Background: a thin formed plastic hatch lid, round and 302 mm across, has to press evenly on a soft seal, but its edge is floppy. This part sits inside the edge to keep it round and flat and to give the seal a land.

From the plane of the lid's edge, upwards, and its centre:
- The lid's inside is at radius 149.3 at the edge and leans inwards above it.
- The seal covers radii 140 to 146. It is 8 mm high when free, stands on a surface at −2, and should be squeezed by about 30 %.
- A fixed ring under the lid rises to +2.5 inside radius 133; don't touch it.
- The latch hook's outer face is at radius 128 and moves inwards.

The squeezed seal pushes up with about 54 N in all. Rain reaches the outer edge. One a lid, 150 a year.

A flat annulus resists going out of round, and a turned-down edge stops it waving up and down, so the section is an L. Spinning makes that from a ring blank on a simple mandrel, which fits 150 a year; a press tool would not pay. I use 0.8 mm 5052, anodised against rain and for the bond.

The land's underside is at +3.5. The seal then has 5.5 of its 8 mm left, a squeeze of 31 %, and the fixed ring is cleared by 1 mm. The land runs from radius 129, 1 mm outside the hook, to 146.1, so it covers the seal's full width.

Beyond that the edge turns down at 75° through an inside radius of 1.6 mm, twice the thickness, and ends in a 2.2 mm lap. The lap follows the lid's lean, reaches radius 149 and gives the adhesive a band all the way round.

The model, in CadQuery:

```python
"""Lid flange. Bonded all round in the lid's skirt, which it keeps round and so flat; it gives the gasket a broad land."""

import math

import cadquery as cq

SPUN_ANGLE = 75
LID_FLANGE_R, LID_FLANGE_OUT, LID_FLANGE_H, LID_FLANGE_T, LID_FLANGE_LAP = 129, 146.1, 3.5, 0.8, 2.2


def lid_flange_line(out):
    """The points of the lid flange's underside, or its top, from its bore to the edge of its lap."""
    radius = 2 * LID_FLANGE_T + out
    top = LID_FLANGE_H + out

    def bend(degrees):
        a = math.radians(degrees)
        return LID_FLANGE_OUT + radius * math.sin(a), top - radius * (1 - math.cos(a))

    a = math.radians(SPUN_ANGLE)
    x, z = bend(SPUN_ANGLE)
    lap = (x + LID_FLANGE_LAP * math.cos(a), z - LID_FLANGE_LAP * math.sin(a))
    return (LID_FLANGE_R, top), bend(0), bend(SPUN_ANGLE / 2), (x, z), lap


inside, outside = lid_flange_line(0), lid_flange_line(LID_FLANGE_T)

result = (
    cq.Workplane("XZ")
    .moveTo(*inside[0])
    .lineTo(*inside[1])
    .threePointArc(inside[2], inside[3])
    .lineTo(*inside[4])
    .lineTo(*outside[4])
    .lineTo(*outside[3])
    .threePointArc(outside[2], outside[1])
    .lineTo(*outside[0])
    .close()
    .revolve(360, (0, 0, 0), (0, 1, 0))
)
```
